Low in a hospital robot's base, a circuit board lies level between the two driven wheels. After mopping, tyres and castors throw dirty water at it from all sides. It needs a guard. Datum: the board's centre, at the base plate's top face.

- Board: 100 × 140 mm, on four hexagon standoffs 10 mm high. Their M3 studs screw into the base plate at x = ±45, y = ±65.
- Plugs go in from above, and their cables rise from there. The guard must not have to come off for unplugging.
- Shield the board and its plugs up to at least 60 mm.
- Free room: x = ±60, y = ±85 mm.
- The guard carries no load, and should add little weight.
- 150 a year.

Water comes from the sides and the cables leave upward, so the guard is an open tub. I cut it from 0.8 mm aluminium 5052 and fold up four walls. The sheet carries nothing, and it is light and doesn't rust; anodising protects its surface.

The walls are 70 mm high, 10 mm more than asked. Outside, the tub measures 108 × 148 mm. That leaves 3 mm round the board, and 6 mm to the free room's limit in x.

The floor has four 3.4 mm holes on the standoffs' pattern. The studs pass through and clamp the tub to the base plate, so it needs no screws of its own. The walls are folded with a gap of about 2 mm at each corner. This gives the bends relief and saves welding. Left open over the full 70 mm, the gaps would let spray pass straight onto the board. So after folding and anodising, each corner is closed with neutral-cure silicone from 8 mm above the base plate up to the top. Tape on the inside backs the silicone until it has cured, and is then pulled off. The board's underside lies at 10.8 mm, so the openings left at the foot are below it, and let water that does get in run out again.

The part in build123d (millimetres):

```python
"""Splash guard."""

from build123d import *

CLEAR = {3: 3.4, 4: 4.5, 5: 5.5, 8: 8.5}
STEEL_BEND = 1
POWER_HOLES = (90, 130)
GUARD_SIZE, GUARD_T = (108, 148, 70), 0.8


def grid(w, l):
    return [(i * w / 2, j * l / 2) for i in (-1, 1) for j in (-1, 1)]


def holes(points, d, plane=Plane.XY, depth=None):
    """Round bars to cut with: right through, or so deep below the plane."""
    with BuildPart() as bars:
        with BuildSketch(plane):
            with Locations(*points):
                Circle(d / 2)
        extrude(amount=-depth if depth else 1500, both=not depth)
    return bars.part


def bent(points, t, radius, plane):
    """The section of sheet t thick, bent along a centre line with this inner radius."""
    with BuildSketch(plane) as section:
        with BuildLine():
            FilletPolyline(*points, radius=radius + t / 2)
        trace(line_width=t)
    return section.sketch


t, high = GUARD_T, GUARD_SIZE[2]
x, y = ((side - t) / 2 for side in GUARD_SIZE[:2])
with BuildPart() as guard:  # after anodising, silicone closes the corner gaps from 8 above the base plate up; below, they drain the tub
    for half, other, plane in ((x, y, Plane.XZ), (y, x, Plane.YZ)):
        extrude(bent([(-half, high), (-half, t / 2), (half, t / 2), (half, high)], t, STEEL_BEND, plane), other - t / 2 - STEEL_BEND - 0.5, both=True)
    add(holes(grid(*POWER_HOLES), CLEAR[3]), mode=Mode.SUBTRACT)

result = guard.part
```
